Where two links of a kitchen robot arm meet, a 6 mm wide groove must be closed against steam, cooking oil and crumbs. Its floor is a collar of Ø110 with twelve M5 screw holes in it; one side is a fixed step up to Ø117, the other is the neighbouring link's end face, which spans Ø111 to Ø117. At some joints that face turns past at 180°/s, at others it stands still. The closure has to come off by hand to reach the screws, and sit flush with Ø117 so that a cloth passes over it. One arm has five such grooves, so 4,000 pieces are needed a year.

An endless rubber ring can be stretched over the links and rolled aside for service, with no fastener of its own. NBR is chosen because it bears cooking oil and grease.

It is moulded with a Ø108.9 bore, so it sits on the Ø110 collar stretched by 1%. That alone grips with only some 5 N all round (5 MPa × 1% × 16 mm² × 2π), too little to hold it against the turning face. It stays with the fixed side because its heel is bedded on the step in flange sealant and its lip is greased. The sealant is a soft silicone, so for service the heel is peeled off by hand; it is cleaned and bedded afresh, and the lip greased, when the ring goes back. Stretched, it is 3.5 mm thick and flush at Ø117.

Toward the neighbour it thins to a lip, 0.5 mm wide at the tip, on Ø114, the middle of that end face. The ring is 6.4 mm wide in a 6 mm groove, so the lip presses by 0.4 mm. A thin lip keeps friction low where the face turns, at π × 0.057 = 0.18 m/s. The outside slopes back from the lip, and the lip is undercut inside so that it can flex.

The model, in OpenSCAD:

```openscad
// Large band. z runs along the groove's axis: the neighbour's end face is at z = 64, the fixed step at z = 70.

$fn = 360;

// shell and cap
mouth = 64;
ring_r = 58.5;
band = 6;
// ring and output flange
collar_r = 55;

lip_gap = 0.5;
// a band's sealing lip, and how far the band is stretched on its collar
lip = 3;
lip_press = 0.4;
stretch = 0.01;

// radius as moulded of a point that sits at r on the collar
function relaxed(r) = round(100 * sqrt(r ^ 2 - 2 * stretch * collar_r ^ 2)) / 100;

// As moulded. Stretched over the collar it is flush with the step, and its greased lip presses on the middle of the neighbour's end face.
module band_section() {
    tip = mouth - lip_press;
    heel = mouth + band;
    lip_r = (collar_r + lip_gap + ring_r) / 2;
    fitted = [
        [collar_r, tip + lip],
        [lip_r - 0.35, tip + lip],
        [lip_r - 0.25, tip],
        [lip_r + 0.25, tip],
        [ring_r, mouth + 1.5],
        [ring_r, heel],
        [collar_r, heel]
    ];
    polygon([for (p = fitted) [relaxed(p[0]), p[1]]]);
}

rotate_extrude() band_section();
```
